- Carries the pivot of a sprung wheel arm in a small indoor robot. Needed: 300 a year.
- Datum: the pivot axis, which runs across the robot (y); x points toward the wheel, z up.
- The arm's eye is 18.0 mm wide over its bush flanges and sweeps a radius of about 15 mm. It swings from 10° down to 3.5° up.
- The pivot pin is 11.9 mm in diameter, with 36.2 mm between its head and its clip.
- Mounting wall at x = -26, with M6 threads at y = ±26, level with the axis.
- The floor plate lies 15 mm below the axis.
- Load: 290 N along x together with 250 N vertical, reversing as the robot drives and brakes. The wheel runs 40 mm to one side of the arm.

A fork puts the pin in double shear and keeps the arm from tilting. I mill it from solid 6061: a bent bracket would need its two holes lined up after bending, while here one pass reams both to 12 mm.

The gap is 18.2 mm, which leaves the arm 0.2 mm of side play. Each lug is 8.9 mm thick, so the fork measures 36 mm over its faces and suits the pin's 36.2. The load of about 380 N comes from a wheel 40 mm to one side, so one lug bears up to about 750 N: 7 MPa on 8.9 × 12 mm.

The foot is 70 x 28 x 10 mm. It ends 16 mm from the axis, just clear of the turning eye, and 1 mm above the floor. Its screw holes lie 52 mm apart, outside the lugs, so a key reaches both heads straight on.

The model, in build123d:

```python
"""Pivot block."""

from build123d import *

def grid(us, vs):
    return [(u, v) for u in us for v in vs]


def both(half, middle=0):
    return middle - half, middle + half


CROSS_X = 140
SWING_REACH = 114
PIVOT_SCREWS = grid(both(26), [0])
PIVOT_D = 12
FORK_HALF = 9.1
BLOCK_HALF = 18
BLOCK_BACK = SWING_REACH - CROSS_X
BLOCK_FOOT = 10
X, Y, Z = Vector(1, 0, 0), Vector(0, 1, 0), Vector(0, 0, 1)
ACROSS = {"x": (Plane.YZ, X), "y": (Plane.XZ, Y), "z": (Plane.XY, Z)}


def outline(*corners):
    """A polygon of (u, v) or (u, v, corner radius)."""
    with BuildSketch(mode=Mode.PRIVATE) as s:
        Polygon(*[c[:2] for c in corners], align=None)
        for u, v, r in (c for c in corners if len(c) == 3):
            fillet(s.vertices().sort_by_distance((u, v, 0))[0], r)
    return s.sketch


def rect(u0, u1, v0, v1, r=0):
    return outline(*[(u, v, r) if r else (u, v) for u, v in ((u0, v0), (u1, v0), (u1, v1), (u0, v1))])


def circles(d, spots=((0, 0),), bore=0):
    with BuildSketch(mode=Mode.PRIVATE) as s:
        with Locations(*spots):
            Circle(d / 2)
            if bore:
                Circle(bore / 2, mode=Mode.SUBTRACT)
    return s.sketch


def boss(sketch, start, end, axis="z", at=Location(), mode=Mode.ADD):
    plane, way = ACROSS[axis]
    extrude(sketch.moved(at * Pos(way * min(start, end)) * plane.location), abs(end - start), dir=heading(at, way), mode=mode)


def cut(sketch, start, end, axis="z", at=Location()):
    boss(sketch, start, end, axis, at, Mode.SUBTRACT)


def heading(frame, way):
    return (frame * Pos(way)).position - frame.position


foot = BLOCK_BACK + BLOCK_FOOT
with BuildPart() as p:
    boss(rect(-35, 35, -14, 14, 3), BLOCK_BACK, foot, "x")
    for s in (-1, 1):
        boss(rect(s * FORK_HALF, s * BLOCK_HALF, -14, 14, 1), foot, 13, "x")
    cut(circles(PIVOT_D), *both(BLOCK_HALF), "y")
    cut(circles(6.6, PIVOT_SCREWS), BLOCK_BACK, foot, "x")

result = p.part
```
